A drawer's front is 0.8 mm steel, too thin to take a hard tug of 200 N on its plastic finger pull, so it needs a reinforcement behind it. From the middle of the front's lower edge, on its face, the space between its flanges runs from 0.8 to 115.2 mm up. The pull's cut-out is 122.4 mm wide and runs from 25.7 to 57.6 mm up, with 6 mm upper corners. The pull's roof slopes up behind it, reaching 58.5 mm up at 2.3 mm behind the face, and is what passes on the force. Its spring prongs must catch this piece at the cut-out's lower edge, 2.8 mm behind the face. A lock, 19 mm in diameter with 16 mm flats, passes through 79 mm up, with its nut behind. Every surface carries 0.07 mm of coat. The yearly quantity is 80,000.

The prongs settle the thickness. Front and backing together, with four layers of coat, must stay under 2.8 mm, and 0.8 + 1.5 + 4 x 0.07 = 2.58 mm leaves them 0.2 mm of play.

A flat 1.5 mm plate would fail beside the window, where only 6.3 mm is left on each side. I therefore fold both sides back into flanges 10 mm deep. With 200 N at the window's upper edge and support at the ends, the bending moment is about 5,400 Nmm and the stress about 80 MPa. Without the flanges it would be over 1,000 MPa.

The channel is 135 mm wide and 108 mm high, so it presses on the front close to its stiff flanges. Its window is level with the cut-out below, for the prongs, and 1.4 mm higher above, to follow the roof. The lock's nut clamps it, so it needs no fastener of its own. It is stamped from strip, with both holes punched in one stroke, and powder coated.

CAD program (FreeCAD, mm):

```python
"""Front backing. Clamped by the lock's nut, it spreads the pull's force over the face, up to the flanges. Origin: middle of the lower edge of the front's face."""

import FreeCAD as App
import Part
from FreeCAD import Vector

OPEN_H = 120
TF, TB = 0.8, 1.5                                        # sheet of the front; of the backing. Bend radius one thickness
PLAY = 0.2
GAP = 2
BACKING_W, BACKING_H, BACKING_D = 135, 108, 10           # channel behind pull and lock
BACKING_ABOVE = 1.4                                      # its window follows the roof of the pull, and is level with the cut-out below, where the snaps catch
FRONT_H = OPEN_H - 2 * GAP
PULL_Z = 25
PULL_CUT_W, PULL_CUT_H, PULL_CUT_R = 122.4, 31.9, 6      # cut-out in the front
PULL_COVER = 0.7
LOCK_Z = FRONT_H - 37
LOCK_D = 19
LOCK_AF = 16


def channel(width, depth, front, radius):
    """A block with round front edges, from front to the open back of the backing."""
    block = Part.makeBox(width, depth, BACKING_H, Vector(-width / 2, front, low))
    edges = [e for e in block.Edges if e.BoundBox.ZLength > 1 and e.BoundBox.YMax < front + 0.01]
    return block.makeFillet(radius, edges)


def face_openings(depth, above=0):
    """The holes for lock and pull."""
    width = LOCK_AF + 2 * PLAY
    flats = Part.makeBox(width, depth, 2 * LOCK_D, Vector(-width / 2, 0, LOCK_Z - LOCK_D))
    lock_hole = Part.makeCylinder(LOCK_D / 2 + PLAY, depth, Vector(0, 0, LOCK_Z), Vector(0, 1, 0)).common(flats)
    pull_low = PULL_Z + PULL_COVER
    return lock_hole.fuse(arch(PULL_CUT_W, pull_low, pull_low + PULL_CUT_H + above, PULL_CUT_R, depth))


def arch(width, low, high, radius, depth):
    """A rectangle with round upper corners."""
    block = Part.makeBox(width, depth, high - low, Vector(-width / 2, 0, low))
    edges = [e for e in block.Edges if e.BoundBox.YLength > depth / 2 and e.BoundBox.ZMin > high - 0.01]
    return block.makeFillet(radius, edges)


low = (FRONT_H - BACKING_H) / 2
backing = (
    channel(BACKING_W, BACKING_D, TF, 2 * TB)
    .cut(channel(BACKING_W - 2 * TB, BACKING_D - TB, TF + TB, TB))
    .cut(face_openings(TF + TB, BACKING_ABOVE))
    .removeSplitter()
)

result = backing
Part.show(result)
```
